In a back-support suit, one spring element per leg runs over the buttock from the waistband to the thigh and stores the work of squatting: it must lengthen by 188 mm and then pull about 50 N. It follows a line that falls almost upright; measured down that line from the middle of the lumbar panel, the waistband's cloth reaches from 74 mm above to 20 mm below, and the thigh anchor's cloth from about 296 to 322 mm below. The back's elastic is sewn to the waistband too, with its lower end about 56 mm above the middle. Air muscles lie on both sides with their centres 28 mm from the line and sleeves 15 mm thick, the whole sits under a cover against the body, and 4,000 are needed each year.

The travel is large for the length available, so the free length decides the design. Tacked at the waistband's lower edge, the band would have about 275 mm free and stretch by 68%. Carried up to 50 mm above the panel's middle, just short of the back's elastic, it is 366 mm long. With 20 mm tacked at each end, 326 mm are free and the stretch falls to 58%.

The muscles leave 56 - 15 = 41 mm between them, and a standard 40 mm width fills that. The material is woven elastic 1.5 mm thick, bought to give about 0.27 N/mm at this length. It is chopped from the roll with square ends, so there is no tooling and no waste.

CAD program (build123d, mm):

```python
"""Seat elastic, lying flat. X runs down its line from its upper end, 50 mm above the middle of the lumbar panel; Z points away from the wearer."""

import math
from build123d import *

ELASTIC = 1.5
BAND_WIDTH = 40
SEAT_ELASTIC_LENGTH = 366


def corner(before, here, after):
    """A corner's place, the ways into and out of it, its turn to the left in radians, and its radius."""
    place = Vector(*here[:2])
    way_in, way_out = (place - Vector(*before[:2])).normalized(), (Vector(*after[:2]) - place).normalized()
    return place, way_in, way_out, math.atan2(way_in.cross(way_out).Z, way_in.dot(way_out)), here[2] if len(here) > 2 else 0


def all_round(corners):
    return [corner(corners[k - 1], here, corners[(k + 1) % len(corners)]) for k, here in enumerate(corners)]


def outline(corners):
    """The face inside a list of corners, each rounded by its radius."""
    arcs = []
    for place, way_in, way_out, turn, radius in all_round(corners):
        reach = radius * math.tan(abs(turn) / 2)
        arcs.append((place - way_in * reach, place + way_out * reach, way_in))
    with BuildSketch() as sketch:
        with BuildLine():
            for k, (start, end, way_in) in enumerate(arcs):
                if (start - arcs[k - 1][1]).length > 1e-6:
                    Line(arcs[k - 1][1], start)
                if (end - start).length > 1e-6:
                    TangentArc(start, end, tangent=way_in)
        make_face()
    return sketch.sketch


def rectangle(length, width):
    return [(0, -width / 2), (length, -width / 2), (length, width / 2), (0, width / 2)]


corners = rectangle(SEAT_ELASTIC_LENGTH, BAND_WIDTH)
thickness = ELASTIC
hole = None

with BuildPart() as piece:
    extrude(outline(corners), thickness, dir=(0, 0, 1))
    if hole:
        with Locations(hole[0]):
            Hole(hole[1] / 2)

result = piece.part
```
